M10 bolts and coach screws pass right through the frame of a plant-clipping machine, whose members are 50 mm square steel tube with a 3 mm wall. At each of these points we need something inside the member that keeps its walls from caving in when the bolt is tightened to about 50 N m, which is some 25 kN. It has to finish level with both outer faces, 50 mm apart, because rails, feet and timber lie flat on them. The frame is welded and painted, and stands in a damp shed. There are ten such points in a machine, so 100 a year.

The bolt's 25 kN has to go from face to face without passing through the 3 mm walls, so a plain tube round the bolt carries it. It is 20 mm outside with a 4.5 mm wall. That leaves an 11 mm bore, 1 mm over the bolt, which forgives a little error in the drilling.

The ring has an area of 219 mm², so 25 kN gives 114 MPa, about half the yield of S235. That steel also welds readily to the frame.

The length is 50 mm, the full width of the member, so both ends can be welded and dressed flush. Sawing from stock tube is the only operation: there is no thread, shoulder or chamfer to pay for.

The model, in build123d:

```python
"""Crush tube 50."""

from build123d import *

TUBE = 50
CRUSH_D, CRUSH_WALL = 20, 4.5  # welded in and dressed flush where an M10 bolt goes through a hollow section


def turned(*profile, mode=Mode.ADD):
    """Revolves (radius, z) corners about z."""
    with BuildSketch(Plane.XZ) as half:
        with BuildLine():
            Polyline(*profile, close=True)
        make_face()
    revolve(half.sketch, Axis.Z, mode=mode)


def ring(outer, inner, z0, z1, mode=Mode.ADD):
    turned((inner / 2, z0), (outer / 2, z0), (outer / 2, z1), (inner / 2, z1), mode=mode)


length = TUBE

with BuildPart() as tube:
    ring(CRUSH_D, CRUSH_D - 2 * CRUSH_WALL, 0, length)

result = tube.part
```
